A long machine bed is assembled on site from welded sections. This plate closes a section's end and meets the next section face to face. Datum: middle of its lower edge.

- Closes two hollow beams, each from 330 to 495 mm either side, with walls 165 mm high and a rail seat on top up to 195 mm.
- Between the beams lies a trough floor with its top at 92 mm.
- Rails 34 mm wide cross the joint at ±465 mm, undersides at 190 mm.
- The sections must line up sideways, yet each is levelled on its own feet.
- The middle of the joint is tightened from the trough; above the floor, ±115 mm is free up to 235 mm.
- Pull along the bed: up to 20 kN.
- Water must not fill the beams.
- Yearly need: 80.

One outline has to close both beams and join them under the trough, so the plate is laser cut from S235 and welded on. Its face is then milled square to the rails. It is 20 mm thick and 990 mm wide.

An upright keyway, 12 mm wide and 4 mm deep, takes half of a standard key. That fixes the sections sideways and lets them slide in height for levelling. Two M4 holes hold the key.

A boss 144 mm wide rises 40 mm above the trough floor. Its two 17.5 mm holes take M16 bolts 20 mm above the floor, where a spanner reaches them. If these two took all 20 kN, the boss would bend at about 43 MPa.

Notches 40 mm wide pass the rails with 1 mm to spare below. Two 6.6 mm holes, 24 mm up, serve the milling fixture. They meet the same holes in the next section's plate, so water runs on from beam to beam and out at the bed's ends before it fills them.

CAD program (OpenSCAD, mm):

```openscad
// Joint plate, drawn lying down: y is its height, and the face at z = 20 meets the next section.

$fn = 96;
eps = 0.1;

BED_STOCK = 5;
// ISO 273 clearance holes
CLEAR_6 = 6.6;
CLEAR_16 = 17.5;

function grid(xs, ys) = [for (x = xs, y = ys) [x, y]];

// Evenly spaced places, centred on 0.
function row(count, pitch) = [for (k = [0:count - 1]) (k - (count - 1) / 2) * pitch];

BED_Z = 60;  // underside of the beams
END_T = 20;
BEAM_IN = 330;
BEAM_OUT = 495;
WALL_H = 165;
SEAT_W = 160;
SEAT_T = 25;  // thickness under the rail
SEAT_Z = BED_Z + WALL_H + SEAT_T;
FLOOR_Z = 152;
END_CHAMFER = 12;
BOSS_W = 144;
BOSS_H = 40;
KEY_W = 12;
KEY_H = 8;
KEY_MID = 66;
KEY_SCREWS = row(2, 90);
KEY_HOLES = grid([0], [for (z = KEY_SCREWS) KEY_MID + z]);
END_FIXTURE_HOLES = grid(row(2, BEAM_IN + BEAM_OUT), [24]);  // for the milling fixture; they also drain the beams
JOINT_HOLES = grid(row(2, 88), [FLOOR_Z - BED_Z + BOSS_H / 2]);
RAIL_X = 465;
GROOVE_W = 40;  // width of the notches, which clear the rail by 3 on each side
bolted = true;

floor_y = FLOOR_Z - BED_Z;
top = SEAT_Z + BED_STOCK - BED_Z;
half = [
    [BEAM_OUT - END_CHAMFER, 0],
    [BEAM_OUT, END_CHAMFER],
    [BEAM_OUT, top],
    [BEAM_OUT - SEAT_W, top],
    [BEAM_OUT - SEAT_W, WALL_H],
    [BEAM_IN, WALL_H],
    [BEAM_IN, floor_y],
    [BOSS_W / 2, floor_y],
    [BOSS_W / 2, floor_y + BOSS_H]
];

module outline() {
    difference() {
        polygon(concat(half, [for (i = [len(half) - 1:-1:0]) [-half[i][0], half[i][1]]]));
        for (p = grid([-RAIL_X, RAIL_X], [top]))
            translate(p)
                square([GROOVE_W, 2 * (BED_STOCK + 1)], center = true);
    }
}

module holes(places, d) {
    for (p = places)
        translate([p[0], p[1], -eps])
            cylinder(d = d, h = END_T + 2 * eps);
}

difference() {
    linear_extrude(height = END_T)
        outline();
    translate([0, 0, END_T])
        cube([KEY_W, 2 * top, KEY_H], center = true);
    holes(END_FIXTURE_HOLES, CLEAR_6);
    if (bolted) {
        holes(JOINT_HOLES, CLEAR_16);
        holes(KEY_HOLES, 4);
    }
}
```
